An opponent that has ridden up our toy robot's left prong should carry on smoothly over the bodywork behind it. This part is that piece of bodywork, 20,000 a year.

It sits on one straight row of six studs, all at one level: 4.88 mm across, 1.7 mm high, at 4, 12, 20, 28, 36 and 44 mm from its front grid line. The ramp ahead ends at that line and at that level. Inboard it must stay within the 8 mm row. Outboard it may cover one more row, but in other builds that second row carries studs too, so it must seat over them from 12 mm back.

Pupils want to add bricks on top of the last two stud places, one brick (9.6 mm) above the seat. The opponent weighs 110 g. Fingers will run along every edge.

The piece has to start low, end one brick high and widen by a row. Its crown is an arc that rises from 2.1 mm at the nose to 9.6 mm at 32 mm, then runs level under two studs. The outer lip, 2 mm high, moves out by 8 mm over the same 32 mm, so the skirt slopes away to the side. The nose leaves a step of 2.1 mm at the top of the ramp, rounded to 0.6 mm; whether an opponent slides over it is to be tested.

Injection-moulded ABS gives the stud grip and this double slope in one piece. The stud row has a 4.8 mm channel with five pegs. From 6 mm back the solid beside the channel is over 3 mm thick, twice the walls, and would sink. So a second hollow under the skirt starts 9 mm back, where its core is still 0.95 mm wide; a start at 15.5 mm would leave solid up to 5.4 mm thick. The short solid left ahead of the hollow may still sink a little, which the first mouldings will show.

For studs in the second row, the underside has three notches at 12, 20 and 28 mm, each 5.2 mm long and 1.8 mm high. Further back the hollow itself takes them. All three notches open into the hollow: if the first stopped 5.1 mm out from the row's middle, a fin at most 0.35 mm thick would be left between the two, which would fill badly and break off. The core shuts off in the notches, so the mould needs no slide.

The upper edges are shaped for fingers. Over each notch a full lip would keep only 0.2 mm of its height, a sharp edge that also chips. So the lip is cut back there by 0.6 mm, to where the skirt is 0.8 to 1.2 mm thick, and the ends of each cut are flared so that they don't catch a finger. The upper edges of crown and skirt and the rear corners have a radius of 0.3 mm. Only towards the nose, where the skirt is just 0.15 mm high, does it shrink, over the first 8 mm, to 0.1 mm. The nose's two upright corners are still drawn sharp, and need a radius of 0.3 mm too before the mould is cut. The lower edges stay square, as the mould parts there, and must be kept free of flash.

The part in FreeCAD (millimetres):

```python
"""Left wedge."""

from math import cos, radians, sin, sqrt, tan

import FreeCAD as App
import Part
from FreeCAD import Vector

PITCH = 8.0
PLAY = 0.1                                  # off each side of a piece
BRICK = 9.6
WALL, ROOF = 1.5, 1.2
DRAFT = 0.5                                 # degrees, on walls along the pull
STUD_D = 4.88
STUD_H = 1.7
STUD_EDGE = 0.2
SOCKET_H = 2.0                              # the straight part that grips a stud
PEG_D = 3.2
PEG_WEB = 1.0


def span(studs):
    """Outside length of a piece of so many studs."""
    return studs * PITCH - 2 * PLAY


WIDTH = span(1)
CHANNEL = WIDTH - 2 * WALL
LONG_STUDS = 6
WEDGE_LIP, WEDGE_CURVE, WEDGE_NOSE_R, NOTCH_D, NOTCH_H = 2.0, 4 * PITCH, 0.6, 5.2, 1.8
WEDGE_BAY_Y = 9.0                           # where the hollow under the skirt begins
WEDGE_EDGE_R, WEDGE_LIP_CUT = 0.3, 0.6      # upper edges; how far the lip is cut back over the notches
WEDGE_NOTCHES = (1.5 * PITCH, 2.5 * PITCH, 3.5 * PITCH)
SLOPE = tan(radians(DRAFT))


def section(points):
    """A closed outline."""
    return Part.makePolygon(points + points[:1])


def rounded(points, radius):
    """A closed outline with all but its first two corners rounded."""
    edges = [Part.LineSegment(points[0], points[1]).toShape()]
    last = points[1]
    for before, corner, after in zip(points[1:], points[2:], points[3:] + points[:1]):
        u = (before - corner).normalize()
        v = (after - corner).normalize()
        half = u.getAngle(v) / 2
        start = corner + u * (radius / tan(half))
        end = corner + v * (radius / tan(half))
        middle = corner + (u + v).normalize() * (radius / sin(half) - radius)
        edges.append(Part.LineSegment(last, start).toShape())
        edges.append(Part.Arc(start, middle, end).toShape())
        last = end
    edges.append(Part.LineSegment(last, points[0]).toShape())
    return Part.Wire(edges)


def tapered_box(width, y0, y1, z0, z1, taper):
    """A box centred on x = 0, its four sides leaning inward by taper degrees."""
    x, lean = width / 2, (z1 - z0) * tan(radians(taper))
    block = Part.makeWedge(-x, z0, -y1, -y1 + lean, -x + lean, x, z1, -y0, -y0 - lean, x - lean)
    return block.rotated(Vector(0, 0, 0), Vector(1, 0, 0), 90)


def stud():
    body = Part.makeCylinder(STUD_D / 2, STUD_H)
    top = [e for e in body.Edges if e.BoundBox.ZMin > STUD_H - 0.01]
    return body.makeFillet(STUD_EDGE, top)


def channel(y0, y1, z0, z1):
    """The room in a one-stud brick: straight where it grips, drafted above."""
    grip = Part.makeBox(CHANNEL, y1 - y0, SOCKET_H, Vector(-CHANNEL / 2, y0, z0))
    return grip.fuse(tapered_box(CHANNEL, y0, y1, z0 + SOCKET_H, z1, DRAFT))


def peg(height):
    """The peg between two studs of a one-stud brick, webbed to both walls above the studs."""
    r, rise = PEG_D / 2, height - SOCKET_H
    pin = Part.makeCylinder(r, SOCKET_H)
    cone = Part.makeCone(r, r + 2 * rise * SLOPE, rise, Vector(0, 0, SOCKET_H))
    web = tapered_box(WIDTH, -PEG_WEB / 2, PEG_WEB / 2, SOCKET_H + 0.2, height - 0.2, -2 * DRAFT)
    return pin.fuse([cone, web])


def wedge_top(y, under=0.0):
    """Height of the wedge's crown: an arc from the front lip, level from the fifth stud on. Or of an arc so far under it."""
    drop, run = BRICK - WEDGE_LIP - PLAY, max(WEDGE_CURVE - y, 0)
    radius = (WEDGE_CURVE ** 2 + drop ** 2) / (2 * drop)
    return BRICK - radius + sqrt((radius - under) ** 2 - run ** 2)


def wedge_edge(y):
    """Plan of the wedge's outer lip."""
    return WIDTH / 2 + PITCH * min(y / WEDGE_CURVE, 1)


def stud_notches():
    """Room in the wedge's lip for the studs of the next row, open into the hollow.

    The lip would be thin above it, and is cut back there; the ends of the cut are flared for fingers.
    """
    half, cut = NOTCH_D / 2, WEDGE_LIP_CUT
    ends = ((-half, -cut), (-half - 1, 1 - cut), (half + 1, 1 - cut), (half, -cut))
    parts = []
    for y in WEDGE_NOTCHES:
        parts.append(Part.makeBox(PITCH, NOTCH_D, NOTCH_H, Vector(WIDTH / 2, y - half, 0)))
        flare = section([Vector(wedge_edge(y + along) + out, y + along, 0) for along, out in ends])
        parts.append(Part.Face(flare).extrude(Vector(0, 0, 2 * WEDGE_LIP)))
    return parts[0].multiFuse(parts[1:])


def make_left_wedge():
    """The stud row lies on x = 0, the skirt toward +x, the nose at y = 0."""
    rear, inner = LONG_STUDS * PITCH - PLAY, -WIDTH / 2
    back = Vector(0, rear - WEDGE_CURVE, 0)

    def skin(y, round_edges=True):
        top, edge = wedge_top(y), wedge_edge(y)
        lean = top * SLOPE
        points = [Vector(inner, y, 0), Vector(edge, y, 0), Vector(edge, y, WEDGE_LIP),
                  Vector(WIDTH / 2 - lean, y, top), Vector(inner + lean, y, top)]
        if round_edges:                         # less at the nose, where the skirt is low
            return rounded(points, min(WEDGE_EDGE_R, (top - WEDGE_LIP) / 1.5))
        return section(points)

    def bay(y):
        rib, edge = WIDTH / 2 - 0.2, wedge_edge(y) - WALL
        return section([Vector(rib, y, 0), Vector(edge, y, 0), Vector(edge, y, WEDGE_LIP - 0.2),
                        Vector(rib + 0.1, y, wedge_top(y) - 1.9)])

    def drafted(y0, y1):
        lean, x = 1.5 * (BRICK + 1) * SLOPE, -2 * PITCH
        outline = section([Vector(x, y0, 0), Vector(x, y1, 0),
                           Vector(x, y1 - lean, BRICK + 1), Vector(x, y0 + lean, BRICK + 1)])
        return Part.Face(outline).extrude(Vector(4 * PITCH, 0, 0))

    a, b, c = [Vector(inner, y, wedge_top(y) - ROOF) for y in (2.5, WEDGE_CURVE / 2, WEDGE_CURVE)]
    arc = Part.Arc(a, b, c).toShape()
    rest = Part.makePolygon([c, Vector(inner, rear, BRICK - ROOF), Vector(inner, rear, 0),
                             Vector(inner, 0, 0), Vector(inner, 0, a.z), a])
    room = Part.Face(Part.Wire([arc] + rest.Edges)).extrude(Vector(WIDTH, 0, 0))
    room = room.common(channel(PLAY + WALL, rear - WALL, 0, BRICK))
    room = room.cut([peg(BRICK).translated(Vector(0, k * PITCH, 0)) for k in range(1, LONG_STUDS)])

    bays = [bay(y) for y in (WEDGE_BAY_Y - 1, (WEDGE_BAY_Y + WEDGE_CURVE) / 2, WEDGE_CURVE)]
    hollow = Part.makeLoft(bays, True, False, False, 8)
    hollow = hollow.fuse(Part.Face(bay(WEDGE_CURVE)).extrude(back))
    hollow = hollow.common(drafted(WEDGE_BAY_Y, rear - WALL))

    # the part behind the curve, rounded on all but its underside
    level = Part.Face(skin(WEDGE_CURVE, False)).extrude(back).common(drafted(-1, rear))
    upper = [e for e in level.Edges if e.CenterOfMass.y > WEDGE_CURVE + 1 and e.CenterOfMass.z > 0.5]
    level = level.makeFillet(WEDGE_EDGE_R, upper)

    skins = [skin(PLAY + k * (WEDGE_CURVE - PLAY) / 4) for k in range(5)]
    part = Part.makeLoft(skins, True, False, False, 8)

    reach = WEDGE_NOSE_R - 0.01             # the nose's round just cuts the front and the crown
    centre = Vector(-PITCH, PLAY + reach, wedge_top(PLAY + reach, reach))
    a, b, c = [centre + Vector(0, cos(radians(t)), sin(radians(t))) * WEDGE_NOSE_R for t in (116, 148, 180)]
    nose = Part.Arc(a, b, c).toShape()
    rest = Part.makePolygon([c, Vector(-PITCH, -1, c.z), Vector(-PITCH, -1, BRICK), Vector(-PITCH, a.y, BRICK), a])
    part = part.cut(Part.Face(Part.Wire([nose] + rest.Edges)).extrude(Vector(2 * PITCH, 0, 0)))

    part = part.fuse(level).removeSplitter()
    part = part.cut([room, hollow])
    part = part.cut(stud_notches())
    part = part.fuse([stud().translated(Vector(0, k * PITCH, BRICK)) for k in (4.5, 5.5)])
    return part.removeSplitter()


result = make_left_wedge()
Part.show(result)
```
